This is the moving control surface at the trailing edge of a model aircraft's left wing. It swings 32° up and down and must carry 150 N mm about its hinge, fed in at one point.

Datum: the hinge line at the control horn, 258 mm from the aircraft's centre line; the line sweeps back 10.3°.
- The wing's opening runs from 159.25 to 407.75 mm off the centre line. Its hinge face stands 0.4 mm ahead of the line and leans forward 18° upward, measured from square to the underside.
- Tape joins the two along the underside, which rises aft at 4.5°, and in the groove above.
- The horn's foot, 14 x 16 mm, bears on the underside. Its 2.4 x 4.4 mm stem passes through 11 mm aft of the line, into an 8 x 9 mm plate on top.

The wing's trailing edge is about 32 mm behind the hinge at the horn. Quantity: 10,000 a year.

A light surface keeps the tail of the aircraft light, so I use bead-moulded foam, solid because it is too thin to core. It is about 245 mm long and 30 to 34 mm deep, and tapers from 6.7 mm at the hinge by the horn to a 3 mm trailing edge that the beads still fill.

The front face leans back 18 degrees from square to the underside. With the wing's equal slope, the groove allows 36 degrees before it closes, against 32 needed. The front of the underside is one flat plane, so tape and horn lie on it without rocking.

A shallow seat on top takes the plate and leaves 4.9 mm of foam for horn and plate to squeeze. The stem's slot has room all round for glue, 0.17 mm at the underside and, with its draft, 0.34 mm at the seat. Each end clears the wing by 1.5 mm.

The long outboard part, 148 mm beyond the horn, will twist under full load, and bare foam is too soft for it. Its share of the load is about 90 N mm. Spread evenly over a section of about 1,300 mm⁴, with a shear modulus of about 4 MPa, that would turn the tip some 70 degrees, more than twice the throw; the hinge tape helps, but not enough. So I wrap the foam all round, over its full length, in 0.05 mm self-adhesive polyester film, under tape and horn. The film laps 5 mm on itself on the front face, where the tape in the groove covers the lap, and is cut away over seat and slot. This closed skin runs about 70 mm round an area of about 140 mm², which gives 4 × 140² × 0.05 / 70 = 56 mm⁴. With a shear modulus of about 1,500 MPa, foam and film together are some 17 times as stiff as the foam, and the twist comes down to about 4 degrees. That must be tested.

The film adds about 2 g. To balance the pair of elevons, I ask the pod's designer for about 3 g in the nose. The model below shows the foam alone, as the film is too thin to draw.

The part in CadQuery (millimetres):

```python
"""Elevon left.

x runs out along the left wing from the aircraft's centre line, y aft, z up from the wing's chord plane.
The brief's datum, the hinge line at the horn, lies at (258, 350, -2.6).
This is the foam; the 0.05 polyester film wrapped round it is not drawn.
"""

import math
import cadquery as cq

HALF_SPAN = 513
EDGE = 3  # trailing edges, the thinnest foam that fills
REFLEX = 1.8  # the trailing edge stands this high
DRAFT = 2  # pockets
GLUE_GAP = 0.1
LEAD_SWEEP, TRAIL_SWEEP = 18, 9.5


def station(x):
    """A row of the straight, tapered part of the wing. The top runs out hollow and the bottom is deepest well aft, more so
    toward the tip: this reflex holds the nose up with the elevons neutral, at about 13 m/s."""
    lead = 102 + x * math.tan(math.radians(LEAD_SWEEP))
    trail = 339 + x * math.tan(math.radians(TRAIL_SWEEP))
    return (x, lead, trail, 0, 13.5 - x / 80, 24, 8.8 - x / 170, 38 + x / 60, 3)


WING_ROWS = [
    *map(station, (110, 170, 230, 285, 338, 385)),
    (428, 243, 411, 0, 8, 23, 6, 45, 3),
    (463, 261, 416, 0, 6.3, 24, 4.5, 44, 3),
    (488, 283, 420, 4, 5.5, 28, 3.2, 40, 2.6),
    (502, 316, 422, 12, 5.2, 34, 2.6, 38, 2.0),
    (510, 352, 423, 19, 5, 40, 2.5, 36, 1.5),
    (HALF_SPAN, 390, 423, 22, 4.5, 50, 1.5, 40, 1.0),
]
ELEVON_IN, ELEVON_OUT, ELEVON_SLIT = 160, 407, 1.5
HORN_X, HINGE_Y, HINGE_SWEEP = 258, 350, 10.3
HINGE_Z, HINGE_PITCH = -2.6, 4.5  # the hinge lies in the lower skin, which rises aft at this angle
HINGE_GAP, HINGE_BEVEL = 0.8, 18
HORN_THICK = 2.4
STEM_Y = 11
STEM_LENGTH = 4.4
KEEPER_SEAT = 5.8
KEEPER_WIDTH = 8
KEEPER_LENGTH = 9
FAR = 60  # a cutter's reach past the skin

# On the hinge line at the horn: x along the line, y aft, z up.
HINGE_FRAME = cq.Location(cq.Vector(HORN_X, HINGE_Y, HINGE_Z), cq.Vector(0, 0, 1), HINGE_SWEEP)


def faired(rows, steps=2):
    """Rows along the cubic B-spline that has the given rows as its control points."""
    ends = [[2 * a - b for a, b in zip(rows[i], rows[j])] for i, j in ((0, 1), (-1, -2))]
    cage, out = [ends[0], *rows, ends[1]], []
    for k in range((len(rows) - 1) * steps + 1):
        i = min(k // steps, len(rows) - 2)
        t = k / steps - i
        weights = ((1 - t) ** 3, 3 * t**3 - 6 * t * t + 4, -3 * t**3 + 3 * t * t + 3 * t + 1, t**3)
        out.append([sum(w * v for w, v in zip(weights, column)) / 6 for column in zip(*cage[i:i + 4])])
    return out


def curve(points):
    return cq.Edge.makeSpline([cq.Vector(*p) for p in points], parameters=list(range(len(points))))


def ordinate(s, height, crest, tail, hollow):
    """Height of an aerofoil's side at the part s of its chord: an ellipse to the crest, then a cubic."""
    if s <= crest:
        return height * math.sqrt(1 - (1 - s / crest) ** 2)
    t = (s - crest) / (1 - crest)
    return tail + (height - tail) * (1 - t * t * (hollow - (hollow - 1) * t))


def aerofoil(row):
    x, lead, trail, rise, top, crest, bottom, keel, hollow = row
    spots = [(s := 1 - math.cos(k * math.pi / 24), lead + s * (trail - lead)) for k in range(13)]
    tail = EDGE / 2 + rise / 20  # the same thickness, measured upright on the curled tip
    upper = [(x, y, rise + ordinate(s, top, crest / 100, tail + REFLEX, hollow)) for s, y in spots]
    lower = [(x, y, rise - ordinate(s, bottom, keel / 100, tail - REFLEX, 1.2)) for s, y in spots]
    back = cq.Edge.makeLine(cq.Vector(*lower[-1]), cq.Vector(*upper[-1]))
    return cq.Wire.assembleEdges([curve(upper[::-1] + lower[1:]), back])


def wing_skin():
    return cq.Workplane(obj=cq.Solid.makeLoft([aerofoil(row) for row in faired(WING_ROWS)]))


def aft_of_hinge():
    """All that lies behind the elevon's hinge face and over its flat underside."""
    up = 15
    bevel = HINGE_GAP / 2 + up * math.tan(math.radians(HINGE_BEVEL))
    body = (
        cq.Workplane("YZ", origin=(-200, 0, 0))
        .polyline([(HINGE_GAP / 2, 0), (bevel, up), (FAR, up), (FAR, 0)])
        .close()
        .extrude(400)
        .rotate((0, 0, 0), (1, 0, 0), HINGE_PITCH)
    )
    return cq.Workplane(obj=body.val().moved(HINGE_FRAME))


def between_slits():
    """The elevon's span, out to the slits' near walls; the slits open upward."""
    low = -8
    half = ELEVON_SLIT / 2 + low * math.tan(math.radians(DRAFT))
    return (
        cq.Workplane("XY", origin=((ELEVON_IN + ELEVON_OUT) / 2, 365, low))
        .rect(ELEVON_OUT - ELEVON_IN - 2 * half, 150)
        .extrude(20 - low, taper=DRAFT)
    )


def pocket(width, length, floor, mouth, r=0):
    """A moulded pocket round the horn's stem: true to size at its floor, drafted to its mouth."""
    depth = mouth - floor
    grow = depth * math.tan(math.radians(DRAFT))
    bottom = cq.Sketch().rect(width, length)
    top = cq.Sketch().rect(width + 2 * grow, length + 2 * grow)
    if r:
        bottom = bottom.vertices().fillet(r)
        top = top.vertices().fillet(r + grow)
    body = (
        cq.Workplane("XY")
        .placeSketch(bottom, top.moved(cq.Location(cq.Vector(0, 0, depth))))
        .loft(ruled=True)
        .translate((0, STEM_Y, floor))
    )
    return cq.Workplane(obj=body.val().moved(HINGE_FRAME))


def make_elevon_left():
    # seat for the keeper, and slot for the horn's stem
    seat = pocket(KEEPER_WIDTH + 2 * 0.2, KEEPER_LENGTH + 2 * 0.2, KEEPER_SEAT, 10, 1.5 + 0.2)
    slot = pocket(HORN_THICK + 2 * GLUE_GAP, STEM_LENGTH + 2 * GLUE_GAP, -1, 10)
    return wing_skin().intersect(aft_of_hinge()).intersect(between_slits()).cut(seat).cut(slot)


result = make_elevon_left()
```
